- Floor of a smoke sensor box on top of a drone. Datum: middle of the floor's upper face; x forward, y left.
- Hood: outside 97 x 120 mm, inside 93 x 116 mm at the floor. It must locate without rattling.
- Hood screws: M2.5, from outside, 6 mm above the floor; front wall at y = 26, rear wall at y = 14. They are undone for service.
- Circuit board: 88 x 62 mm, centred at (0, -24), underside 8 mm up, on four 2.2 mm tapping screws at ±39.5 and ±27 mm from its middle.
- Particle sensor: 50 x 38 mm, taped down at (0, 36.8).
- Below: a foam pad, 85 x 108 mm. Ties press hood and floor onto it.
- Sun, dew and ash; 1,000 a year.

Board posts, screw tabs and a locating rim all rise from one floor, so moulding makes them together. ASA is chosen for its resistance to sunlight.

The floor is 2 mm thick and matches the hood's outline. A rim 3 mm high and 1.5 mm thick stands inside the hood with 0.2 mm of play all round, so the rim locates the hood and the screws only hold it.

Two tabs, 10 mm wide and 10 mm high, back the hood's screws. Each has a 3.5 mm hole for a brass heat-set insert, because a thread cut in plastic would wear with repeated service. As the tabs sit at different places along their walls, the hood goes on one way only.

Four posts lift the board by 8 mm. They are 4.6 mm across at the top, with 1.8 mm pilot holes for the tapping screws, and widen downward so that they leave the mould.

CAD program (CadQuery, mm):

```python
"""Box base. z starts at the floor's underside, so the brief's datum, on the upper face, lies at z = 2."""

import math
import cadquery as cq

DRAFT = 1
SIDES = (1, -1)


def tan(angle):
    return math.tan(math.radians(angle))


BOX_SIZE = (97, 120, 72)
BOX_WALL = 2
BOX_R = 6
LOGGER_AT = (0, -24)
LOGGER_LIFT = 8
LOGGER_SCREWS = [(a * 39.5, b * 27) for a in SIDES for b in SIDES]
BOX_SCREW_Z = 6
BOX_TAB = 4.2
INSERT_D = 3.5
BOX_SCREWS = [(1, 26), (-1, 14)]  # wall and y: the hood's holes meet them one way only
BOX_LIP = BOX_SIZE[0] / 2 - BOX_WALL - 0.2


def pane(length, width, radius):
    return cq.Sketch().rect(length, width).vertices().fillet(radius)


def drafted(sketch, z, height, draft=DRAFT):
    """Extrudes an outline from the level z, up or down, narrowing by the draft."""
    return cq.Workplane("XY", origin=(0, 0, z)).placeSketch(sketch).extrude(height, taper=draft)


def box_base_blank():
    length, width, _ = BOX_SIZE
    inset = length - 2 * BOX_LIP
    lip = drafted(pane(length - inset, width - inset, BOX_R), BOX_WALL, 3)
    lip = lip.cut(drafted(pane(length - inset - 3, width - inset - 3, BOX_R - 1.5), BOX_WALL + 3, -3))
    body = drafted(pane(length, width, BOX_R + 2), BOX_WALL, -BOX_WALL).union(lip)
    for s, y in BOX_SCREWS:
        tab = (
            cq.Workplane("XY", origin=(s * (BOX_LIP - BOX_TAB / 2), y, BOX_WALL))
            .rect(BOX_TAB, 10)
            .extrude(BOX_SCREW_Z + 4, taper=DRAFT)
        )
        body = body.union(tab)
    post = cq.Solid.makeCone(4.6 / 2 + LOGGER_LIFT * tan(DRAFT), 4.6 / 2, LOGGER_LIFT)
    pilot = cq.Solid.makeCone(1.8 / 2 - LOGGER_LIFT * tan(0.5), 1.8 / 2, LOGGER_LIFT)
    screws = cq.Workplane("XY", origin=(*LOGGER_AT, BOX_WALL)).pushPoints(LOGGER_SCREWS)
    body = body.union(screws.eachpoint(lambda loc: post.moved(loc)))
    return body.cut(screws.eachpoint(lambda loc: pilot.moved(loc)))


result = box_base_blank()
for s, y in BOX_SCREWS:
    plane = cq.Plane(origin=(s * BOX_LIP, y, BOX_WALL + BOX_SCREW_Z), xDir=(0, 1, 0), normal=(-s, 0, 0))
    result = result.cut(cq.Workplane(plane).circle(INSERT_D / 2).extrude(BOX_TAB + 0.5))
```
